The sensor cab of a small vehicle has two side frames welded from 15.9 mm square steel tube. Members across the vehicle join them at six places: three in the roof, one at each end at mid-height and one low at the rear. One piece should serve all six.

The side frames' inner faces are 512.3 mm apart and parallel. In the roof, flat feet 36 x 56 mm for the antenna masts stand on these members, and two lengthwise tubes of the same 15.9 mm section butt against them. All tops should lie level.

The worst load is somebody leaning on the middle of one, 200 N. Sensors add less than that. The cab is welded, then painted, and used outdoors in dry weather. That makes 1,200 a year.

A plain length of square tube, sawn straight at both ends, meets every one of the six places. It butts against flat faces, so it needs no mitre or notch.

I take the side frames' own section, 15.875 mm square with a 1.5 mm wall, in S235. The tops then lie level, mast feet sit flat across them, and the cab needs only one tube on the rack.

Treated as simply supported, 200 N in the middle gives 200 x 512 / 4 = 25.6 N m. Over 364 mm³ that is 70 MPa. The welded ends lower it further.

The length is 512.25 mm, the full distance between the side frames, so the member also sets the cab's width during welding. Each weighs about 0.34 kg. At 1,200 a year, one length for all places saves sorting. The powder coat goes on after welding.

CAD program (build123d, mm):

```python
"""Cross tube."""

import math
from build123d import *

Z = Vector(0, 0, 1)
CUT = Mode.SUBTRACT
SHEET = 3.04
TUBE, TUBE_WALL, TUBE_R = 15.875, 1.5, 1.5  # square tube of the cab
DECK_Z = 484
CAB_HALF_L, CAB_HALF_W, KNEE_Z, ROOF_Z, SLOPE = 577, 272, 759, 1062, 30
FOOT_TOP = DECK_Z + SHEET
TUBE_Y = CAB_HALF_W - TUBE / 2
SLOPE_L = (ROOF_Z - KNEE_Z) / math.cos(math.radians(SLOPE))
ROOF_HALF_L = CAB_HALF_L - SLOPE_L * math.sin(math.radians(SLOPE))
POST_OFFSET = 221
ROOF_CROSS = 393
PEDESTAL_H = 58
MAST_H = 60


def square_tube(size, wall, r, length, start=0, end=0):
    """A sawn tube along Z from 0; start and end are its mitres."""
    with BuildPart() as tube:
        with BuildSketch(Plane.XY.offset(-size)):
            RectangleRounded(size, size, r)
            Rectangle(size - 2 * wall, size - 2 * wall, mode=CUT)
        extrude(amount=length + 2 * size)
        for z, mitre, keep in ((0, start, Keep.TOP), (length, end, Keep.BOTTOM)):
            split(bisect_by=Plane((0, 0, z), z_dir=Z.rotate(Axis.Y, -mitre)), keep=keep)
    return tube.part


def cab_tube(length, start=0, end=0):
    return square_tube(TUBE, TUBE_WALL, TUBE_R, length, start, end)


KNEE_MITRE, ROOF_MITRE = SLOPE / 2, (90 - SLOPE) / 2
KNEE_CUT, ROOF_CUT = (TUBE / 2 * math.tan(math.radians(a)) for a in (KNEE_MITRE, ROOF_MITRE))
CORNER_X = CAB_HALF_L - TUBE / 2
CAB_TUBES = {  # length on the centre line, and the mitre at each end
    "Corner post": (KNEE_Z - KNEE_CUT - FOOT_TOP, 0, KNEE_MITRE),
    "Sloped post": (SLOPE_L - KNEE_CUT - ROOF_CUT, -KNEE_MITRE, ROOF_MITRE),
    "Roof rail": (2 * (ROOF_HALF_L - ROOF_CUT), -ROOF_MITRE, ROOF_MITRE),
    "Side post": (ROOF_Z - TUBE - FOOT_TOP, 0, 0),
    "Low rail": (CORNER_X - POST_OFFSET - TUBE, 0, 0),
    "Cross tube": (2 * TUBE_Y - TUBE, 0, 0),
    "Roof spine": (ROOF_CROSS - TUBE, 0, 0),
    "Pedestal post": (PEDESTAL_H, 0, 0),
    "Pedestal leg": (PEDESTAL_H * math.sqrt(2), -45, -45),
    "Mast": (MAST_H, 0, 0),
}

result = cab_tube(*CAB_TUBES['Cross tube'])
```
